This wall closes the front of a 205 mm wide buffer bath and takes the reaction of three M8 nylon hand screws, which pass through it and push a frame rearward. The screws lie 51 mm above the bath floor, at the centre line and 80 mm to either side, and each is tightened to 0.4 N m, about 250 N. The side walls are 63 mm high, with rebates 1.5 mm deep that put this wall's inner face 18 mm behind the bath's front edge. The buffer is salty, 12 mm deep and live at up to 3 kV, and users look through the wall at a dye front. We build 200 a year.

Three needs meet here: a clear view, threads that don't corrode and stiffness against the screws. Clear cast acrylic, milled to 208 x 63 x 18, serves all three and cements to the floor and side walls.

The M8 threads are tapped straight into the sheet. Eighteen millimetres is 2.25 diameters of engagement, enough for a nylon screw without a metal insert beside a live bath. The holes start 35 mm above the buffer, so they need no seals.

Suppose only the wall's ends held it, 205 mm apart. Three loads of 250 N then give 18,400 N mm at the middle, and through the centre hole the section modulus is 55 x 18² / 6 = 2,970 mm³. That is about 6 MPa, low for acrylic, and the cemented floor joint reduces it. The extra 1.5 mm at each end fills the rebates, which place the wall during cementing.

The model, in build123d:

```python
"""Front wall."""

from build123d import *

BASE_W = 255
BASE_H = 90
CHEEK_T = 10
WALL_T = 15
FLOOR_Z = 12
FRONT_T, REBATE = 18, 1.5  # over two diameters of thread; rebates in the side walls place its inner face
INNER_W = BASE_W - 2 * CHEEK_T
TANK_W = INNER_W - 2 * WALL_T
BED_Z = FLOOR_Z + WALL_T
WALL_H = BASE_H - BED_Z
THREAD = 8
BASE_SCREW_PITCH, BASE_SCREW_Z = 80, 78
BASE_SCREWS = [(-BASE_SCREW_PITCH, -90), (0, -90), (BASE_SCREW_PITCH, 0)]  # place, and the angle at which each is tight
LOW = (Align.CENTER, Align.MIN)


def slab(width, height, thickness):
    """A plain rectangular panel, its lower edge on the x axis."""
    with BuildPart() as panel:
        with BuildSketch():
            Rectangle(width, height, align=LOW)
        extrude(amount=thickness)
    return panel.part


with BuildPart() as wall:
    add(slab(TANK_W + 2 * REBATE, WALL_H, FRONT_T))
    with Locations(*[(x, BASE_SCREW_Z - BED_Z, FRONT_T) for x, _ in BASE_SCREWS]):
        Hole(THREAD / 2)

result = wall.part
```
